A robot's removable front panel slides onto its round body from below and in front, and is held by one screw on each side. Design the piece on the body that guides the panel and receives that screw. One serves each side, so 800 a year.

Measure from the body's vertical axis. The body is ABS with an outside radius of 220. An opening in it ends 85 mm from the centre line. The panel's inner face is at radius 239 where the screw enters. Its flank's inner face is 113.9 mm from the centre line at 187 mm forward, and leans inward by 16° going forward. Inside the panel, flank and front meet in a 9 mm radius.

The M4 screw points at the axis, 24° from straight ahead, at height 765. It reaches in to radius 226. The body must not be drilled there.

The panel weighs under 1 kg and comes off for service several times a year.

In plan the piece is a small wedge between two curved faces, and it is the same at every height. So I rout it from 12 mm ABS V0 sheet and bond it to the ABS body; a flipped copy serves the other side. A laser would melt and char ABS this thick, and its fumes are toxic.

Its back follows the body's 220 mm radius. The bond is about 28 × 12 mm, ample for half of a light panel. Its front is at radius 238.85, just behind the panel, so the screw pulls the panel against a solid seat and doesn't bend it.

The outer side runs parallel to the panel's flank, about 2.3 mm inside it: close enough to guide, loose enough to slide. A sharp front corner would clear the 9 mm radius inside the panel by less than 0.1 mm, too little for a plastic panel. So that corner has a 2 mm chamfer, routed with the outline, and the block clears the radius by about 0.5 mm. The inner side lies 75 mm from the centre line, 10 mm past the opening's edge.

The M4 thread runs radially through all 18.85 mm, and the screw uses about 12.5 of them. Threads in ABS wear, so the screws should be tightened gently.

The part in build123d (millimetres):

```python
"""Nose block. Bonded on the body beside its opening; it guides the front panel on and takes one of its screws.

The z axis is the body's axis and the front is -x; z = 0 is the block's underside, at height 759 on the robot.
"""

import math
from build123d import *

def sin(degrees):
    return math.sin(math.radians(degrees))


def cos(degrees):
    return math.cos(math.radians(degrees))


def tan(degrees):
    return math.tan(math.radians(degrees))


def polar(reach, bearing):
    return (-reach * cos(bearing), -reach * sin(bearing))


WALL = 3
COLUMN_R, BASE_R = 220, 270
NOSE_X = 187
NOSE_W = 234
NOSE_TAPER = 16
NOSE_SCREW_BEARING = 24
NOSE_SCREW_R = 242
NOSE_BLOCK_R, NOSE_BLOCK_Y, NOSE_BLOCK_T, NOSE_BLOCK_PLAY = NOSE_SCREW_R - WALL - 0.15, 75, 12, 2.5
NOSE_BLOCK_CHAMFER = 2  # keeps the front outer corner clear of the radius inside the panel


def outline(points):
    """A face in XY through corners (x, y) or (x, y, radius)."""
    spots, rim = [Vector(*p[:2]) for p in points], []
    for k, corner in enumerate(spots):
        radius = points[k][2] if len(points[k]) > 2 else 0
        back, on = (spots[k - 1] - corner).normalized(), (spots[(k + 1) % len(spots)] - corner).normalized()
        half = back.get_angle(on) / 2
        crest = corner + (back + on).normalized() * (radius / sin(half) - radius) if radius else None
        rim.append((corner + back * (radius / tan(half)), crest, corner + on * (radius / tan(half))))
    edges = []
    for (start, crest, end), (following, _, _) in zip(rim, rim[1:] + rim[:1]):
        edges += [Edge.make_three_point_arc(start, crest, end)] if crest is not None else []
        edges += [Edge.make_line(end, following)] if (following - end).length > 1e-6 else []
    face = Face(Wire(edges))
    return face if face.normal_at().Z > 0 else -face


def facing(bearing, reach=0, z=0, rise=0):
    """A plane that looks outward at a bearing, and upward by rise, with its x level."""
    way = Vector(*polar(1, bearing))
    return Plane(way * reach + Vector(0, 0, z), x_dir=Vector(0, 0, 1).cross(way), z_dir=way * cos(rise) + Vector(0, 0, sin(rise)))


def holes(diameter, spots=((0, 0),), on=Plane.XY, depth=None):
    """Holes at spots of a plane or place: through, or to depth on both sides of it."""
    with Locations(on), Locations(*spots):
        Hole(diameter / 2, depth)


flank = [(-x, NOSE_W / 2 - WALL - NOSE_BLOCK_PLAY - (x - NOSE_X) * tan(NOSE_TAPER)) for x in (NOSE_X, BASE_R)]
with BuildPart() as block:
    with BuildSketch():
        add(outline([*flank, (-BASE_R, NOSE_BLOCK_Y), (-NOSE_X, NOSE_BLOCK_Y)]))
        Circle(NOSE_BLOCK_R, mode=Mode.INTERSECT)
        Circle(COLUMN_R, mode=Mode.SUBTRACT)
    extrude(amount=NOSE_BLOCK_T)
    chamfer(block.edges().filter_by(Axis.Z).sort_by(Axis.X)[1], NOSE_BLOCK_CHAMFER)  # the foremost upright edge is the inner one, the next the outer
    holes(4, on=facing(-NOSE_SCREW_BEARING, NOSE_BLOCK_R, NOSE_BLOCK_T / 2))

result = block.part
```
